Two upright posts carry a table clock's round metal case; design one. Datum: the centre of its lower shoulder. Below this, it passes through a collar 3.5 mm thick with a 6.4 mm bore, then 12 mm of wood with a 6.5 mm hole, and takes an M6 washer, lock washer and nut, 8.4 mm together. Above, it supports a horizontal drum of 147.6 mm outside diameter, whose axis lies 155 mm above the datum and 37 mm to one side. An M4 screw comes down upright from inside the drum on the post's own axis, and its tip ends 9.9 mm below the drum's surface.

If somebody carries the clock by its case, each post sees 0.35 N·m of bending. It is in full view and should look like polished gold. 10,000 a year.

On the post's axis the drum's surface lies 155 − √(73.8² − 37²) = 91.1 mm above the shoulder. That is the post's length to the middle of its saddle, which is milled to the drum's 73.8 mm radius.

I use 9 mm bright C360 brass rod. The visible length is stock size, so only the ends are machined. Round the M4 hole 2.5 mm of wall remains, and 0.35 N·m gives about 5 MPa there.

The saddle slopes 30° across the hole, so a tap would start on half a thread. A 4.5 mm mouth, 1.5 mm deep, gets below the slope. Thread runs to 11 mm, and the 3.3 mm drill goes on to 14 mm for the tap's lead.

The M6 stud is 26 mm long: 23.9 mm of stack and 2 mm to spare. Its end has a 0.7 mm chamfer.

The part in CadQuery (millimetres):

```python
"""Post. The shoulder is at z = 0; the drum's axis lies toward +x."""

from math import sqrt
import cadquery as cq

BASE_H = 35
PAD_T = 1
COLLAR_H = 3.5
POST_D, POST_X = 9, 37
STUD_D = 6
STUD_L = 26
STUD_CHAMFER = 0.7
TAP_D, TAP_PITCH, TAP_DEEP, TAP_DRILL_DEEP = 4, 0.7, 11, 14  # M4 hole, from the saddle's middle
SCREW_HOLE, MOUTH_DEEP = 4.5, 1.5  # clearance for M4; it leads the screw in below the saddle's slope
AXIS_Z = 194.5
DRUM_D = 147.6
BASE_TOP = PAD_T + BASE_H
SHOULDER_Z = BASE_TOP + COLLAR_H
POST_L = AXIS_Z - sqrt((DRUM_D / 2) ** 2 - POST_X**2) - SHOULDER_Z  # shoulder to the saddle's middle

stud = cq.Workplane("XY").circle(STUD_D / 2).extrude(-STUD_L).faces("<Z").edges().chamfer(STUD_CHAMFER)
post = cq.Workplane("XY").circle(POST_D / 2).extrude(POST_L + POST_D / 2).union(stud)

for diameter, deep in (
    (SCREW_HOLE, MOUTH_DEEP),
    (TAP_D, TAP_DEEP),
    (TAP_D - TAP_PITCH, TAP_DRILL_DEEP),
):
    post = post.cut(
        cq.Workplane("XY", origin=(0, 0, POST_L - deep)).circle(diameter / 2).extrude(POST_L)
    )

# saddle for the drum
drum = (
    cq.Workplane("XZ", origin=(POST_X, 0, AXIS_Z - SHOULDER_Z))
    .circle(DRUM_D / 2)
    .extrude(POST_D, both=True)
)

result = post.cut(drum)
```
